Fingers, branches and clippings must be kept off a belt pulley that turns at 3,600 rpm on top of a mower's deck. The pulley's axis is the datum, and heights are from the deck's top.

- The pulley and its belt reach a radius of 66 mm and a height of 36.
- The belt leaves on the side x < 0. That half must stay open from 12 to 38 mm high.
- The deck offers M6 threads at a radius of 87 mm, 60° to each side of +x.
- Room: stay under a height of 44, where a crank of the deck's lift passes. Above a height of 15, stay within a radius of 90 mm; the frame passes beyond it. Toward +x a hanger stands on the deck from x = 80 mm outward, and at -60° a cross tube, 30 mm high, lies 98 mm from the axis. Otherwise the deck is free below 15.
- It must come off with one hand tool from above.
- Vibration from a petrol engine, rain and washing.
- Make 600 a year.

The guard has to cover the top and the back half of the pulley and leave the belt's half open. One blank of 2 mm DC01, cut by laser, folds into a hexagonal roof with three walls. Flat walls need only straight bends, where a round guard would need rolling and a seam.

The roof's underside is 40 mm over the deck, 4 mm above the pulley. The walls' inner faces are 72 mm from the axis, 6 mm clear of the belt. Each wall is 76 mm wide, a little less than the hexagon's side, so neighbouring bends don't meet. The three walls stand at -60°, 0° and 60°, and none of them reaches into the half x < 0. Their corners lie at a radius of 83 mm, inside the 90 allowed. The middle wall's outer face, at 74 mm, clears the hanger by 6 mm. The feet end 96 mm from the axis, 2 mm short of the cross tube, and the roof's top, at a height of 42, passes 2 mm under the crank.

The two outer walls end in feet, 22 mm long, with 6.6 mm holes over the deck's threads. The middle wall just stands on the deck. Two screws from above release the guard. The deck must be lowered first: while it is up, the crank leaves only 2 mm to lift the guard. Powder coat keeps rust off.

By itself the guard doesn't keep fingers, branches or clippings off. Its open half is 40 mm high, enough for a hand, and the belt runs onto the pulley there. A wall of this guard can't close it, since the belt needs that half open from 12 to 38 mm high. So the deck's designer is asked for a fixed cover over the rest of the belt, closed down to the deck all round, with gaps of 6 mm at most, and of 4 mm at most where the belt or the pulley is less than 10 mm away, as it is at the roof's edge.

Beside the guard, the cover's top is to be 2 mm sheet, level with the roof at 40 to 42 mm over the deck: 2 mm above the belt's opening and 2 mm under the crank. It ends beside the roof's three free edges, which are straight and 70 mm from the axis, and at the free ends of the two outer walls. The mower must not run without this cover.

CAD program (CadQuery, mm):

```python
"""Pulley guard. A hexagonal roof over a spindle pulley. It stands on three walls, the middle one at +x; the outer two have feet. The deck's top is z = 200."""

import math
import cadquery as cq

SIDES = (-1, 1)  # the feet at -60 and 60 degrees
CLEAR = {3: 3.4, 4: 4.5, 5: 5.5, 6: 6.6, 8: 9, 10: 11, 12: 13.5}  # clearance holes for metric screws
DECK_TOP = 200
GUARD_TOP = 242
GUARD_T = 2
GUARD_R = 74
GUARD_WALL = 76
GUARD_FOOT = 22
GUARD_SCREW_R = 87


def polar(r, angle, x=0, y=0):
    return x + r * math.cos(math.radians(angle)), y + r * math.sin(math.radians(angle))


inner = GUARD_R - GUARD_T
roof = GUARD_R - 2 * GUARD_T
bend = 2 * GUARD_T  # outside radius of the bends

guard = (
    cq.Workplane("XY", origin=(0, 0, GUARD_TOP - GUARD_T))
    .polygon(6, 2 * roof / math.cos(math.radians(30)))
    .extrude(GUARD_T)
    .rotate((0, 0, 0), (0, 0, 1), 30)
)

for turn in (-60, 0, 60):
    wall = cq.Workplane("XZ")
    if turn:
        wall = (
            wall.moveTo(GUARD_R + GUARD_FOOT, DECK_TOP + GUARD_T)
            .lineTo(GUARD_R + GUARD_T, DECK_TOP + GUARD_T)
            .tangentArcPoint((GUARD_R, DECK_TOP + bend), relative=False)
        )
    else:
        wall = wall.moveTo(GUARD_R, DECK_TOP)
    wall = (
        wall.lineTo(GUARD_R, GUARD_TOP - bend)
        .tangentArcPoint((roof, GUARD_TOP), relative=False)
        .lineTo(roof - 10, GUARD_TOP)
        .lineTo(roof - 10, GUARD_TOP - GUARD_T)
        .lineTo(roof, GUARD_TOP - GUARD_T)
        .tangentArcPoint((inner, GUARD_TOP - bend), relative=False)
    )
    if turn:
        wall = (
            wall.lineTo(inner, DECK_TOP + bend)
            .tangentArcPoint((inner + bend, DECK_TOP), relative=False)
            .lineTo(GUARD_R + GUARD_FOOT, DECK_TOP)
        )
    else:
        wall = wall.lineTo(inner, DECK_TOP)
    wall = wall.close().extrude(GUARD_WALL / 2, both=True)
    guard = guard.union(wall.rotate((0, 0, 0), (0, 0, 1), turn))

screws = (
    cq.Workplane("XY", origin=(0, 0, DECK_TOP))
    .pushPoints([polar(GUARD_SCREW_R, 60 * e) for e in SIDES])
    .circle(CLEAR[6] / 2)
    .extrude(2 * GUARD_T, both=True)
)

result = guard.cut(screws)
```
